Pallets of up to 1,000 kg rest on this part, the load face of a lifting robot. It is carried by four upright steel walls, 6 mm thick, that cross like a lattice. Two run lengthwise 222 mm each side of the centre and reach 500 mm from it; two run across at the same spacing and reach 445 mm. A pallet may stand on four feet near the corners, each with 2.45 kN. The robot drives lengthwise between stand legs 1,000 mm apart, and a camera below the centre needs a clear view 350 mm across. Fitters handle the edges by hand. 400 a year.

A foot near a corner is the worst case, because the walls don't reach it. For a force P at a free corner the bending stress is about 3P/t², wherever the section is taken. With 2.45 kN and 12 mm that is 51 MPa; 6 mm would see 204 MPa, close to the yield point of S235.

The plate is 1,100 x 910 mm, so it covers all the wall ends and leaves 45 mm to the stand's legs on each side. The 416 mm centre opening is as wide as the walls sensibly allow: 11 mm remains inside each for the weld.

Laser cutting makes the outline, the opening, a 66 x 120 mm window near one end and ten pilot holes in one pass. Through these the plate is screwed down while its edges are broken; then they are opened to 16 mm. As the laser leaves them, the edges are sharp and can cut a fitter's hand, so the outline, the opening and the window have a 0.4 mm chamfer on both faces. The 40 mm corner radii spare hands and stand legs.

The part in build123d (millimetres):

```python
"""Top plate."""

from build123d import *

def four(x, y, at=(0, 0)):
    """Points of a rectangular pattern."""
    return [(at[0] + i * x, at[1] + j * y) for i in (-1, 1) for j in (-1, 1)]


TOP = (1100, 910, 40)
TOP_T = 12
EDGE_BREAK = 0.4  # on the cut edges that a hand meets
OPENING = 416
WINDOW_X, WINDOW = -436, (66, 120)
CRATE = 222
TOP_HOLES, TOP_HOLE_D = four(432, CRATE - 29) + four(432, CRATE + 29) + [(0, -245), (0, 245)], 16


def holes(points, d):
    with Locations(*points):
        Circle(d / 2, mode=Mode.SUBTRACT)


with BuildPart() as p:
    with BuildSketch():
        RectangleRounded(*TOP)
        holes([(0, 0)], OPENING)
        holes(TOP_HOLES, TOP_HOLE_D)
        with Locations((WINDOW_X, 0)):
            RectangleRounded(*WINDOW, 6, mode=Mode.SUBTRACT)
    extrude(amount=TOP_T)
    rims = [w for f in p.faces().filter_by(Plane.XY) for w in f.wires() if w.length > 4 * TOP_HOLE_D]  # outline, opening and window
    chamfer([e for w in rims for e in w.edges()], EDGE_BREAK)

result = p.part
```
